Under each tall hydraulic cylinder of a barge platform, two upright lugs hold its lower pin. They need a base that spreads their load on a floor of two 40 mm strips with a gap of 38 between them, right under the cylinder's axis. The lugs are 50 thick, 1,100 long at the foot, and stand 160 either side of the axis; girders 250 wide lie along their outer faces and take most of the pull. The cylinder pushes with up to 6.3 MN and pulls with 5.6. The lugs are turned 30° from square across the foundation, whose rails leave 2,038 clear. Four a year, in salt spray.

I use one plate of S355, 1,400 square and 50 thick, plasma cut. It lies square to the lugs, so it reaches 150 beyond their ends, and it passes under both girders, which end 435 from the axis. It also bridges the gap in the floor, which would otherwise lie open right under the load.

With 1.88 m² of area, 6.3 MN presses on the floor with only 3.4 MPa on average. Turned by 30°, a full square would come within 63 mm of the rails. Cutting the corners by 200 opens that to 163, which gives a welder room to reach the edge. The plate is painted after welding.

CAD program (CadQuery, mm):

```python
"""Cylinder sole."""

import cadquery as cq

SOLE = 1400
LUG_T = 50

result = cq.Workplane("XY").box(SOLE, SOLE, LUG_T).edges("|Z").chamfer(200)
```
